The base joint of a welding robot is turned by an upright servo motor through a pair of spur gears. This is the small gear, on the motor's shaft.

Levels are measured down from the motor's flange face.

- Mating gear: module 2, 96 teeth, 20°, 16 mm wide, from 36 to 52 mm down. Shaft centres 125 mm.
- Motor shaft: 22 mm across, 55 long, with a key 8 wide whose top is 14 from the axis. The motor's pilot reaches 6 mm down.
- Room: a bore 70 mm across, down to 58 mm.
- Torque 21 N m at peak; up to 3,600 rpm; reversing all day over two shifts, in grease.
- It must not creep along the shaft.
- 400 a year.

The centres fix the tooth count: 125 mm at module 2 makes 125 teeth in all, and 96 are taken, so 29 remain. The tip is 62 mm across, 4 mm clear of the bore all round.

At peak a tooth carries 21 / 0.029 = 724 N, about 724 / (16 × 2 × 0.36) = 63 MPa at its root. Wear under constant reversing matters more, so it is 16MnCr5, hobbed and case-hardened on the teeth, with the bore ground afterwards. Each tooth is thinned by 0.1 mm for backlash.

The teeth are 20 mm wide and overlap the gear by 2 mm at each side, which forgives errors in height. The hub is 42 mm across, below the 53 mm root circle, so the hob runs out over it.

An M6 set screw in the hub presses on the key and stops creep. The hub has 6.7 mm of metal there for its thread.

The part in build123d (millimetres):

```python
"""J1 pinion. z = 0 is its toothed end, 54 mm below the motor's flange face; z looks up, toward the motor."""

import math
from typing import NamedTuple
from build123d import *

LEAD_IN = 0.5  # chamfer at the ends of the bore, the teeth and the hub
DRILL_POINT = 140
WAYS = {"+X": Vector(1, 0, 0), "-X": Vector(-1, 0, 0), "+Y": Vector(0, 1, 0), "-Y": Vector(0, -1, 0), "+Z": Vector(0, 0, 1), "-Z": Vector(0, 0, -1)}


def plane(way, level):
    return {"X": Plane.YZ.offset(level), "Y": Plane.XZ.offset(-level), "Z": Plane.XY.offset(level)}[way[-1]]


def spot(way, level, at=(0, 0), turn=0):
    """The place on a face whose z looks out of it."""
    face = plane(way, level)
    return Plane(face.from_local_coords(at), face.x_dir, WAYS[way]).location * Rot(0, 0, turn)


def polar(radius, angle, centre=(0, 0)):
    return centre[0] + radius * math.cos(math.radians(angle)), centre[1] + radius * math.sin(math.radians(angle))


def shape(*points):
    """A flat outline through (u, v) or (u, v, corner radius)."""
    area = sum(a[0] * b[1] - b[0] * a[1] for a, b in zip(points, points[1:] + points[:1]))
    face = Face(Wire.make_polygon([p[:2] for p in (points if area > 0 else points[::-1])]))
    for u, v, radius in (p for p in points if len(p) == 3 and p[2]):
        face = face.fillet_2d(radius, [face.vertices().sort_by_distance((u, v, 0))[0]])
    return face


def oblong(u0, u1, v0, v1, radius=0):
    return shape((u0, v0, radius), (u1, v0, radius), (u1, v1, radius), (u0, v1, radius))


def inset(outline, by):
    return Face(outline.outer_wire().offset_2d(-by))


def prism(outline, axis, start, end, draft=0, mode=Mode.ADD):
    """Extrudes an outline along an axis from one level to another; with draft it narrows toward the end."""
    way = WAYS[("+" if end > start else "-") + axis]
    first = plane(axis, start) * outline
    if draft:
        last = plane(axis, end) * inset(outline, abs(end - start) * math.tan(math.radians(draft)))
        add(Solid.make_loft([first.outer_wire(), last.outer_wire()], ruled=True), mode=mode)
    else:
        add(Solid.extrude(first, way * abs(end - start)), mode=mode)


def turned(profile, axis="Z", at=(0, 0), mode=Mode.ADD):
    """Revolves a section of (diameter, level) points, with a corner radius where there is a third number."""
    section = Plane.XZ * shape(*((d / 2, level, *radius) for d, level, *radius in profile))
    add(spot("+" + axis, 0, at) * Solid.revolve(section, 360, Axis.Z), mode=mode)


def chamfered(*profile):
    """A turned section in which a third number is a chamfer at that corner."""
    out = []
    for k, (d, level, *size) in enumerate(profile):
        for other in (profile[k - 1], profile[(k + 1) % len(profile)]) if size else ():
            reach = size[0] / math.hypot((other[0] - d) / 2, other[1] - level)
            out.append((d + (other[0] - d) * reach, level + (other[1] - level) * reach))
        out += [] if size else [(d, level)]
    return out


class Holes(NamedTuple):
    """Drilled holes of diameter d; thread is (size, pitch, depth); sunk, a counterbore, and ream are (diameter, depth). With d = 0: spot faces."""

    way: str
    level: float
    points: list
    d: float
    depth: float
    thread: tuple = ()
    sunk: tuple = ()
    ream: tuple = ()

    def solids(self):
        r = self.d / 2
        wide, deep = (self.thread[0], self.thread[2]) if self.thread else self.sunk or self.ream or (0, 0)
        mouth = [(wide / 2, 0), (wide / 2, -deep), (r, -deep)] if wide else [(r, 0)]
        tip = self.depth + r / math.tan(math.radians(DRILL_POINT / 2))
        hole = Solid.revolve(Plane.XZ * shape((0, 0), *mouth, *([(r, -self.depth), (0, -tip)] if r else [])), 360, Axis.Z)
        return [spot(self.way, self.level, p) * hole for p in self.points]


def machine(features):
    """Cuts the features out of the part that is being built."""
    for feature in features.values():
        add(feature.solids(), mode=Mode.SUBTRACT)


def half_tooth(module, teeth, radius, backlash):
    """Half the angle that a 20 degree involute tooth takes up at a radius."""
    involute = lambda r: math.tan(a := math.acos(min(1, module * teeth / 2 * math.cos(math.radians(20)) / r))) - a
    return (math.pi / 2 - backlash / module) / teeth + involute(module * teeth / 2) - involute(radius)


def spur_gaps(module, teeth, backlash):
    """The gaps of a spur gear that has a tooth on +x."""
    pitch = module * teeth / 2
    radii = (pitch + module + 0.3, pitch, max(pitch - 0.8 * module, pitch * math.cos(math.radians(20))), pitch - 1.25 * module)
    left, right = ([polar(r, 180 / teeth + side * (180 / teeth - math.degrees(half_tooth(module, teeth, r, backlash)))) for r in radii]
        for side in (1, -1))
    flanks = [Edge.make_three_point_arc(*side[:3]) for side in (left, right)]
    gap = Face(Wire([*flanks, Edge.make_line(left[0], right[0]), *Wire.make_polygon([*left[2:], *right[:1:-1]], close=False).edges()]))
    return [Rot(0, 0, 360 * k / teeth) * gap for k in range(teeth)]


GEAR_MODULE = 2
PINION_TEETH = 29
BACKLASH = 0.1
PINION_WIDE = 20
PINION_LONG = 44
PINION_HUB = 42
PINION_D = GEAR_MODULE * (PINION_TEETH + 2)
BIG_SHAFT, BIG_KEY, BIG_KEYWAY = 22, 8, 14.3  # keyway to ISO 773, from the axis
PINION = chamfered((BIG_SHAFT + 0.02, 0, LEAD_IN), (PINION_D, 0, LEAD_IN), (PINION_D, PINION_WIDE, LEAD_IN), (PINION_HUB, PINION_WIDE),
    (PINION_HUB, PINION_LONG, LEAD_IN), (BIG_SHAFT + 0.02, PINION_LONG, LEAD_IN))
PINION_SCREW_AT = 33
PINION_HOLES = {"set screw": Holes("+X", PINION_HUB / 2, [(0, PINION_SCREW_AT)], 5, 10, thread=(6, 1, 9))}

with BuildPart() as pinion:
    turned(PINION)
    extrude(spur_gaps(GEAR_MODULE, PINION_TEETH, BACKLASH), PINION_WIDE, dir=(0, 0, 1), mode=Mode.SUBTRACT)
    prism(oblong(0, BIG_KEYWAY, -BIG_KEY / 2, BIG_KEY / 2), "Z", 0, PINION_LONG, mode=Mode.SUBTRACT)
    machine(PINION_HOLES)

result = pinion.part
```
